Please design the upright leg of a closed two-leg transformer core. Take the leg's middle as datum.

- The yokes above and below are 90 mm high and 110 mm deep, with 330 mm clear between them. The core is 510 mm high over the yokes; corner tips may stand 5 mm past that.
- The joints are 45° mitres. The yokes come in 22 packets, each 5 mm thick. From the rear, their mitres lie in turn 5 mm short of the true corner line and 5 mm past it, measured along the leg or yoke.
- A coil tube with a 94 x 120 mm bore drops over the leg. Wedges need 5 mm at front and rear.
- The windings work at 4 V a turn, 60 Hz. Keep the flux density under 1.6 T. The core is energised day and night, so its loss matters.

We need 2,400 a year.

Flux sets the section: 4 / (4.44 x 60 x 1.6) = 94 cm² of steel at least. The tube and wedges leave 94 x 110 mm. A leg 90 mm wide and 110 mm deep matches the yokes, leaves 2 mm of play at each side, and holds 95 cm² at 96% fill, for 1.58 T.

The steel is grain-oriented, 0.27 mm thick, because thin sheets keep eddy loss down. Strip is sheared with the grain along the leg and stacked. The 45° ends let the flux turn the corner with little travel across the grain.

To interleave with the yokes, the 5 mm packets alternate between 520 and 500 mm along the outer edge, starting long at the rear where the yoke is short. The inner edges are 340 and 320 mm. Successive joints therefore lie 10 mm apart, so flux can step through the neighbouring packet instead of crossing one straight gap.

The part in CadQuery (millimetres):

```python
"""Core leg, drawn lying down about its middle: length along x, outer edge up (+z), rear toward +y."""

import cadquery as cq

LIMB = 90
STACK = 110
PACKETS, CORE_LAP = 22, 10
WINDOW_H = 330
window = WINDOW_H
lap = CORE_LAP

packet = STACK / PACKETS
stack = cq.Workplane("XZ")
for k in range(PACKETS):
    longer = lap if k % 2 == 0 else -lap
    half = (window + 2 * LIMB + longer) / 2
    sheet = (
        cq.Workplane("XZ")
        .workplane(offset=k * packet - STACK / 2)
        .polyline([
            (-half, LIMB / 2),
            (-half + LIMB, -LIMB / 2),
            (half - LIMB, -LIMB / 2),
            (half, LIMB / 2),
        ])
        .close()
        .extrude(packet)
    )
    stack = sheet if k == 0 else stack.union(sheet)

result = stack
```
